A hobby servo's lid closes its gear room, carries the output's upper bearing and mounts the servo. Datum: middle of the servo's base; x towards output, z up; mm. It plugs into a skirt, opening 38.9×18.7, from the 40.5×20.3 seam at z 25 to a 0.6 ring at z 23.3. Output at x 10: wheel Ø17 up to z 29.5; lug, radius 6.9 and 2.4 wide, up to z 32.46, to be halted 95° either side of +x against 1.08 N m; bearing Ø10×2.5 from z 33.4, 187 N; Ø6 shaft with a 0.7 ring; arm from z 37.7. Gear pins Ø1.6, x −0.85 and −9.85, tops z 35.1, gears up to z 33.16. Case screws Ø1.7, (±17.2, ±7.1), tips z 29.3. Host: opening 41×20.8, face z 26.6, four Ø4.3 fixings at 49.5×10, slotted outwards 2.2. Label 11.8×16.8×0.1. Spray and mud; 50,000 a year.

The bearing ends at z 35.9 and the shaft's ring needs another 0.85 mm, so a round boss rises to 37.3, just under the arm. The bearing is pressed in from below against a shoulder.

Glass-filled PBT, injection moulded, stays true when wet. The mould parts at the underside of the tabs, which are 2.5 mm thick and 55 mm over all, with a low rib on each.

Two ribs stop the lug. Contact between radius 5.3 and 6.9 takes 1,080 / 6.1 = 177 N, so each rib is 2 mm thick with a buttress behind it.

The room is hollowed locally round the 17 mm wheel, because straight 1.7 mm walls would touch it. Blind bosses hold the pin tops. A pad outside, over the middle pin, keeps 1.05 mm above its socket, where the channel across the top would leave 0.75.

The screws form their own threads over 6 mm in the corner posts. The label lies in a recess 0.1 mm deep, flush with its plateau.

CAD program (build123d, mm):

```python
"""Top case."""

from collections import namedtuple
from math import atan2, degrees, radians, tan
from build123d import *

LENGTH, WIDTH, HEIGHT = 40.5, 20.3, 36.5
CORNER_R, EDGE_R = 1.0, 0.5
UPPER_SEAM_Z = 25.0
SEAM_BEVEL = 0.12
DRAFT = 0.5
WALL = 1.3
LEAD_IN = 0.3
BORE_LEAD_IN = 0.15
GROOVE_W = 0.8
GROOVE_R = 1.1
RIM_Z, SKIRT_T, TONGUE_PLAY, TOP_WALL = 23.3, 0.8, 0.05, 1.7
BEVEL_X, BEVEL_Z = 17.3, 33.3  # bevel at the output's end
SLOPE_X, SLOPE_Z = 0.5, 32.9  # shoulders towards the label's end
PLATEAU_X, PLATEAU_END_X, PLATEAU_W, PLATEAU_Z = -16.0, -2.2, 18.5, 36.35
FACET_X, PLATEAU_DRAFT, PLATEAU_EDGE_R = -18.7, 2, 0.2
CHANNEL_Z, CHANNEL_R, PAD_X, PAD_R = 36.05, 2.4, -1.1, 1.6  # channel across the top, round the pad over the middle pin
BOSS_FOOT_D, BOSS_TOP_D, BOSS_Z, BOSS_BLEND = 12.8, 10.8, 37.3, 1.0
LABEL_X, LABEL_L, LABEL_W, LABEL_T, LABEL_R, LABEL_PLAY = -9.35, 11.8, 16.8, 0.1, 0.5, 0.15
CEILING_Z = 35.1
TAB_SPAN, TAB_W, TAB_T, TAB_Z, TAB_R, TAB_EDGE_R = 55.0, 18.0, 2.5, 26.6, 1.5, 0.15
MOUNT_X, MOUNT_Y, MOUNT_D, MOUNT_SLOT, MOUNT_SLOT_R = 49.5, 10.0, 4.3, 2.2, 0.4
TAB_RIB_W, TAB_RIB_H, TAB_RIB_KNEE_X, TAB_RIB_END_X, TAB_ROOT_R = 2.0, 0.7, 22.2, 24.6, 0.3
SCREW_X, SCREW_Y = 17.2, 7.1
PILOT_D = 1.4
PILOT_Z = 32.0
SLIM_POST_R = 1.75
Mesh = namedtuple("Mesh", "module pinion wheel angle shift addendum")
MESH_1 = Mesh(0.3, 10, 50, 20, 0.4, 1.0)  # a stock hob cuts its pinion
MESH_4 = Mesh(0.7, 8, 23, 25, 0.28, 0.9)  # at stall one pinion tooth bears 134 N, which is 76 MPa at its root
OUTPUT_X = 10.0
MIDDLE_X = OUTPUT_X - MESH_4.module * (MESH_4.pinion + MESH_4.wheel) / 2
MOTOR_X = MIDDLE_X - MESH_1.module * (MESH_1.pinion + MESH_1.wheel) / 2
FACE_1, FACE_2, FACE_3, FACE_4 = 1.0, 1.9, 3.3, 5.8
GEAR_GAP, TIP_GAP = 0.4, 0.2  # between the faces of wheels, and round their tips
END_PLAY = 0.18  # all that the gears on one pin can float: two wheels never come closer than 0.19
DECK_Z = 19.7
THRUST_H = 0.2
THRUST_D = 3.6
GEAR_1_Z = DECK_Z + THRUST_H + END_PLAY / 3
GEAR_2_Z = GEAR_1_Z + FACE_1 + GEAR_GAP
GEAR_3_Z = OUTPUT_Z = GEAR_2_Z + FACE_2 + GEAR_GAP
WHEEL_3_Z = OUTPUT_Z + FACE_4 + GEAR_GAP
TRAIN_TOP_Z = WHEEL_3_Z + FACE_3
PIN_SLIP_D = 1.62
SOCKET_TOP_Z = 35.3
RIB_T = 1.0
ROOF_RIB_H = 1.5
SPLINE_D = 5.9
TRAVEL = 95  # each way from neutral to the stops
LUG_W = 2.4
LUG_H = 3.0
STOP_T = 2.0
BUTTRESS_L = 3.2
BEARING_D = 10.0
BEARING_W = 2.5
RING_T, CAGE_DEPTH = 0.5, 0.15
BEARING_PRESS = 0.02  # each outer ring, pressed home against a shoulder while its seat is still open
UPPER_BEARING_Z = 33.4
SEAT_D = 12.2
SEAT_Z = 33.5
SHAFT_GLAND_D = 7.12
SHAFT_GLAND_H = 0.85
SHAFT_HOLE_D = 6.25
SHAFT_GLAND_Z = UPPER_BEARING_Z + BEARING_W + SHAFT_GLAND_H
BOTTOM = (Align.CENTER, Align.CENTER, Align.MIN)


def level(z, x=0.0):
    return Plane.XY.offset(z).shift_origin((x, 0, z))


def outline(z, inset=0.0, radius=CORNER_R):
    """The case in plan, drawn in by inset."""
    with BuildSketch(level(z)) as plan:
        RectangleRounded(LENGTH - 2 * inset, WIDTH - 2 * inset, radius)
    return plan.sketch


def room(z, inset, post):
    """A room of the case in plan, with a post round each corner screw."""
    reach = 5.0
    with BuildSketch(level(z)) as plan:
        Rectangle(LENGTH - 2 * inset, WIDTH - 2 * inset)
        with GridLocations(2 * (SCREW_X + reach), 2 * (SCREW_Y + reach), 2, 2):
            RectangleRounded(2 * (post + reach), 2 * (post + reach), post, mode=Mode.SUBTRACT)
    return plan.sketch


def turned(points, x=0.0):
    """A solid of revolution about an upright axis at x, from (radius, z) points."""
    with BuildPart() as solid:
        with BuildSketch(Plane.XZ):
            Polygon(*[(x + r, z) for r, z in points], align=None)
        revolve(axis=Axis((x, 0, 0), (0, 0, 1)))
    return solid.part


def tip_radius(mesh, teeth, shift):
    return mesh.module * (teeth / 2 + mesh.addendum + shift)


def wheel_tip(mesh):
    return tip_radius(mesh, mesh.wheel, -mesh.shift)


def bore(d, z, depth, x=0.0, lead_in=BORE_LEAD_IN):
    """A hole from z, up (depth > 0) or down, with a lead-in at its mouth."""
    step = lead_in if depth > 0 else -lead_in
    return turned([(0, z), (d / 2 + lead_in, z), (d / 2, z + step), (d / 2, z + depth), (0, z + depth)], x)


def top_profile(wall, z):
    """The top case from the side: shoulder slope, a flat at z, and the bevel; drawn in by wall."""
    end = LENGTH / 2 + 1
    slope, bevel = (HEIGHT - SLOPE_Z) / (SLOPE_X + LENGTH / 2), (HEIGHT - BEVEL_Z) / (LENGTH / 2 - BEVEL_X)
    slope_z, bevel_z = HEIGHT - wall * (1 + slope**2) ** 0.5, HEIGHT - wall * (1 + bevel**2) ** 0.5
    with BuildSketch(Plane.XZ) as side:
        Polygon((-end, RIM_Z), (end, RIM_Z), (end, bevel_z - bevel * (end - BEVEL_X)),
                (BEVEL_X + (bevel_z - z) / bevel, z), (SLOPE_X - (slope_z - z) / slope, z),
                (-end, slope_z - slope * (end + SLOPE_X)), align=None)
    return side.sketch


def plateau(wall, top_z, foot_z, end_x):
    """The label's plateau with its steep facet, drawn in by wall."""
    run = (PLATEAU_X - FACET_X) / (PLATEAU_Z - SLOPE_Z)
    with BuildPart() as solid:
        for z in (foot_z, top_z):
            x = PLATEAU_X - run * (PLATEAU_Z - z) + wall * (1 + run**2) ** 0.5
            lean = (PLATEAU_Z - z) * tan(radians(PLATEAU_DRAFT))
            with BuildSketch(level(z, x)):
                Rectangle(end_x + lean - x, PLATEAU_W + 2 * (lean - wall), align=(Align.MIN, Align.CENTER))
        loft(ruled=True)
    return solid.part


def headroom(wall, z):
    """All that lies a wall or more under the top case's roof, up to z."""
    with BuildPart() as solid:
        extrude(top_profile(wall, z), WIDTH / 2, both=True)
        add(plateau(wall, z, WHEEL_3_Z, SLOPE_X + 3))
    return solid.part


with BuildPart() as gear_room:
    extrude(room(RIM_Z, TOP_WALL, SLIM_POST_R), HEIGHT - RIM_Z, taper=DRAFT)
    with BuildSketch(level(RIM_Z, OUTPUT_X)):  # walls and posts are hollowed a little for the output wheel
        Circle(wheel_tip(MESH_4) + TIP_GAP)
    extrude(amount=WHEEL_3_Z - RIM_Z, taper=DRAFT)
    add(headroom(WALL, CEILING_Z), mode=Mode.INTERSECT)
with BuildPart() as label_plateau:
    add(plateau(0, PLATEAU_Z, SLOPE_Z, PLATEAU_END_X))
    fillet([e for e in label_plateau.edges() if SLOPE_Z + 0.1 < e.center().Z and e.center().X < PLATEAU_END_X - 1], PLATEAU_EDGE_R)
    with BuildSketch(level(PLATEAU_Z)):
        SlotCenterPoint((PLATEAU_END_X, 0), (PAD_X, 0), 2 * PAD_R)
    extrude(amount=CEILING_Z - PLATEAU_Z)
with BuildPart() as tabs:
    with BuildSketch(level(TAB_Z)):
        RectangleRounded(TAB_SPAN, TAB_W, TAB_R)
    extrude(amount=TAB_T, taper=2 * DRAFT)
    with BuildSketch(level(TAB_Z)):
        with GridLocations(MOUNT_X, MOUNT_Y, 2, 2):
            Circle(MOUNT_D / 2)
        with GridLocations(TAB_SPAN, MOUNT_Y, 2, 2):
            Rectangle(TAB_SPAN - MOUNT_X, MOUNT_SLOT)
    extrude(amount=TAB_T, mode=Mode.SUBTRACT)
    upright = tabs.edges().filter_by_position(Axis.Z, TAB_Z + 1, TAB_Z + TAB_T - 1)
    fillet([e for e in upright if abs(e.center().X) > TAB_SPAN / 2 - 0.1 and abs(e.center().Y) < TAB_W / 2 - TAB_R - 0.5], MOUNT_SLOT_R)
    fillet(tabs.edges().group_by(Axis.Z)[-1], TAB_EDGE_R)
    with BuildSketch(Plane.XZ.shift_origin((0, 0, TAB_Z + TAB_T))):
        Trapezoid(2 * TAB_RIB_END_X, TAB_RIB_H, degrees(atan2(TAB_RIB_H, TAB_RIB_END_X - TAB_RIB_KNEE_X)), align=(Align.CENTER, Align.MIN))
    extrude(amount=TAB_RIB_W / 2, both=True)
    for z, half_width in ((TAB_Z + TAB_T, TAB_W / 2 - 2 * TAB_EDGE_R), (TAB_Z + TAB_T + TAB_RIB_H, TAB_RIB_W / 2)):  # blends into the end walls
        span = LENGTH - 2 * (z + TAB_ROOT_R - TAB_Z) * tan(radians(2 * DRAFT)) + 2 * TAB_ROOT_R
        with BuildSketch(Plane.XZ.shift_origin((0, 0, z))):
            Rectangle(span, TAB_ROOT_R, align=(Align.CENTER, Align.MIN))
            with Locations((span / 2, TAB_ROOT_R), (-span / 2, TAB_ROOT_R)):
                Circle(TAB_ROOT_R, mode=Mode.SUBTRACT)
        extrude(amount=half_width, both=True)

with BuildPart() as case:
    # skin
    extrude(outline(TAB_Z), HEIGHT - TAB_Z + 1, taper=DRAFT)
    extrude(top_profile(0, HEIGHT), WIDTH, both=True, mode=Mode.INTERSECT)
    fillet([e for e in case.edges() if e.bounding_box().min.Z > TAB_Z + TAB_T], EDGE_R)
    extrude(outline(UPPER_SEAM_Z), TAB_Z - UPPER_SEAM_Z)
    chamfer(case.edges().group_by(Axis.Z)[0], SEAM_BEVEL)
    with BuildSketch(level(HEIGHT, PAD_X)):  # the flat runs on between the shoulders, as far as the channel
        Rectangle(2 * (SLOPE_X - PAD_X), PLATEAU_W, align=(Align.MIN, Align.CENTER))
    extrude(amount=CHANNEL_Z - HEIGHT)
    with BuildSketch(level(CHANNEL_Z, PAD_X)):
        Rectangle(LENGTH, 2 * WIDTH, align=(Align.MAX, Align.CENTER))
        Circle(CHANNEL_R)
    extrude(amount=1, mode=Mode.SUBTRACT)
    add(label_plateau.part)
    with BuildSketch(level(PLATEAU_Z, LABEL_X)):
        RectangleRounded(LABEL_L + 2 * LABEL_PLAY, LABEL_W + 2 * LABEL_PLAY, LABEL_R)
    extrude(amount=-LABEL_T, mode=Mode.SUBTRACT)
    with Locations((OUTPUT_X, 0, HEIGHT)):
        Cone(BOSS_FOOT_D / 2, BOSS_TOP_D / 2, BOSS_Z - HEIGHT, align=BOTTOM)
    fillet([e for e in case.edges().filter_by(GeomType.CIRCLE) if e.is_closed and e.radius > SPLINE_D / 2], BOSS_BLEND)
    add(tabs.part)

    # tongue and gear room; bearing seat and pin bosses, tied by a rib
    extrude(outline(UPPER_SEAM_Z, SKIRT_T + TONGUE_PLAY, GROOVE_R + GROOVE_W - TONGUE_PLAY), RIM_Z - UPPER_SEAM_Z, taper=DRAFT)
    add(gear_room.part, mode=Mode.SUBTRACT)
    with BuildSketch(level(CEILING_Z, OUTPUT_X)):
        Circle(SEAT_D / 2)
    extrude(amount=SEAT_Z - CEILING_Z, taper=2 * DRAFT)
    pin_bosses = ((MIDDLE_X, TRAIN_TOP_Z + END_PLAY / 3), (MOTOR_X, TRAIN_TOP_Z + END_PLAY / 2))
    for x, boss_z in pin_bosses:
        with BuildSketch(level(CEILING_Z, x)):
            Circle(THRUST_D / 2)
        extrude(amount=boss_z - CEILING_Z, taper=2 * DRAFT)
    with BuildSketch(level(CEILING_Z, MOTOR_X)):
        Rectangle(OUTPUT_X - MOTOR_X, RIB_T, align=(Align.MIN, Align.CENTER))
    extrude(amount=-ROOF_RIB_H, taper=2 * DRAFT)

    # two stops for the output gear's lug, each a rib with a buttress behind it
    stop_z, stop_r = WHEEL_3_Z, BEARING_D / 2 + LEAD_IN
    lean = (CEILING_Z - OUTPUT_Z - FACE_4 - LUG_H) * tan(radians(DRAFT))
    for side in (1, -1):
        behind = (Align.MIN, Align.MIN if side > 0 else Align.MAX)
        with BuildSketch(level(CEILING_Z, OUTPUT_X)):
            with Locations(Rotation(0, 0, side * TRAVEL) * Pos(stop_r, side * (LUG_W / 2 - lean))):
                Rectangle(WIDTH / 2 - WALL / 2 - stop_r, STOP_T, align=behind)
                Rectangle(STOP_T, BUTTRESS_L, align=behind)
        extrude(amount=stop_z - CEILING_Z, taper=DRAFT)

    # seat, shoulder for the outer ring, seal gland and shaft hole
    seat_r, shoulder_z = (BEARING_D - BEARING_PRESS) / 2, UPPER_BEARING_Z + BEARING_W
    add(turned([(0, SEAT_Z), (seat_r + LEAD_IN, SEAT_Z), (seat_r, SEAT_Z + LEAD_IN), (seat_r, shoulder_z),
                (seat_r - RING_T, shoulder_z), (seat_r - RING_T, shoulder_z + CAGE_DEPTH),
                (SHAFT_GLAND_D / 2, shoulder_z + CAGE_DEPTH), (SHAFT_GLAND_D / 2, SHAFT_GLAND_Z),
                (SHAFT_HOLE_D / 2, SHAFT_GLAND_Z), (SHAFT_HOLE_D / 2, BOSS_Z), (0, BOSS_Z)], OUTPUT_X), mode=Mode.SUBTRACT)
    for x, boss_z in pin_bosses:
        add(bore(PIN_SLIP_D, boss_z, SOCKET_TOP_Z - boss_z, x, LEAD_IN), mode=Mode.SUBTRACT)
    with GridLocations(2 * SCREW_X, 2 * SCREW_Y, 2, 2):
        add(bore(PILOT_D, RIM_Z, PILOT_Z - RIM_Z), mode=Mode.SUBTRACT)

result = case.part
```
